Four lamps and a rotary switch on an underwater vehicle share the same round body, and need one bracket that fits them all.
- Body: 26 mm across, 46 mm long; its front 8 mm is a 34 mm bezel. Datum: axis z, front face at z = 0, body towards −z.
- Mounting face: 12 mm plastic plate, its near side at x = 21. Two 2.9 × 19 mm tapping screws come through it at z = −14 and −22.
- On some sites the plate is a post only 28 mm wide, from z = 0 to −28.
- The lamp weighs 75 g. It must be turned and slid for aiming, then held; the switch must not turn under a gloved hand.
- Cables leave at the rear, so the last 15 mm stay free.
- Sea water, knocks.
- 60 a year.

Set first, then hold: that calls for a slit ring closed by one screw. The ring has a 26 mm bore and a 3 mm wall, and begins right behind the bezel, which so becomes a stop. It is 20 mm long, and its foot meets the plate from z = −7 to −27, within the narrow post.

A straight ring wouldn't aim a lamp. The body turns only about its own axis, and slides 3 mm forward before the ring reaches the 15 mm kept free for the cables; neither swings the beam, which would stay parallel to the plate. So the ring leans 5° on the foot, and the beam draws away from the plate by 87 mm in each metre. The ring leans about the point where the rear mounting screw comes nearest the lamp, which keeps the two 1 mm apart. The switch works as well at that angle.

The angle is fixed in the print, and the brief names none for any site. Before brackets are made for the lamps, the lead engineer must settle whether 5° away from the plate suits each of them; `TILT` in the program takes any angle from 0 to 5°.

A 1.5 mm slit opens one side. Beside it a 2.9 mm tapping screw passes freely through an ear and bites into the foot, so no nut is needed. The grip on the switch is to be tried by hand.

The foot spreads to 48 mm on the plate, which steadies the ring sideways. At the two mounting screws it has at least 8 mm of plastic; the screws reach 7 mm into it and stop short of the lamp.

PA12 from powder is tough and doesn't corrode, and one print serves lamps and switch alike, save where a lamp needs another angle.

The part in build123d (millimetres):

```python
"""Lamp bracket. A slit ring on a foot, which points to +x."""

from build123d import *

CLEAR = {2: 2.4, 2.5: 2.9, 3: 3.4, 4: 4.5, 5: 5.5, 6: 6.6, 8: 9}
LAMP_D = 26
BEZEL_L = 8
LAMP_LIFT = 21
LAMP_CLAMP = 20
LAMP_SCREWS = (14, 22)                             # behind the lens
TILT = 5                                           # degrees by which the beam swings away from the plate
MIN = Align.MIN
MID = Align.CENTER


def facing(at, way, x_dir=None):
    """A place whose z points that way."""
    return Plane(at, x_dir=x_dir, z_dir=way).location


CLAMP_SCREW = LAMP_D / 2 + 6
CLAMP_EAR = 6

r = LAMP_D / 2
ring = Pos(r, 0, -LAMP_SCREWS[1]) * Rot(0, -TILT, 0) * Pos(-r, 0, LAMP_SCREWS[1])   # leans about the lamp's nearest point to the rear screw
with BuildPart() as bracket:
    with BuildSketch(Plane(ring).offset(-BEZEL_L)) as plan:
        Circle(r + 3)
        Polygon((-CLAMP_EAR, 0), (0, -r - 3), (LAMP_LIFT, -CLAMP_SCREW - 5), (LAMP_LIFT + 2, -CLAMP_SCREW - 5), (LAMP_LIFT + 2, CLAMP_SCREW + 5), (-CLAMP_EAR, CLAMP_SCREW + 5), align=None)
        fillet([v for v in plan.vertices() if v.X < 0 and v.Y > CLAMP_SCREW], 1.5)
        Circle(r, mode=Mode.SUBTRACT)
        Rectangle(1.5, 2 * LAMP_D, align=(MID, MIN), mode=Mode.SUBTRACT)
    extrude(amount=-LAMP_CLAMP)
    with Locations((LAMP_LIFT, 0, 0)):   # the plate's face trims the leaning foot
        Box(LAMP_CLAMP, 4 * LAMP_D, 4 * LAMP_CLAMP, align=(MIN, MID, MID), mode=Mode.SUBTRACT)
    with Locations(ring * facing((-CLAMP_EAR, CLAMP_SCREW, -BEZEL_L - LAMP_CLAMP / 2), (-1, 0, 0))):
        Hole(CLEAR[3] / 2, CLAMP_EAR)
        Hole(2.3 / 2, 18)
    with Locations(*[facing((LAMP_LIFT, 0, -k), (1, 0, 0)) for k in LAMP_SCREWS]):
        Hole(2.3 / 2, LAMP_LIFT - r + 1)

result = bracket.part
```
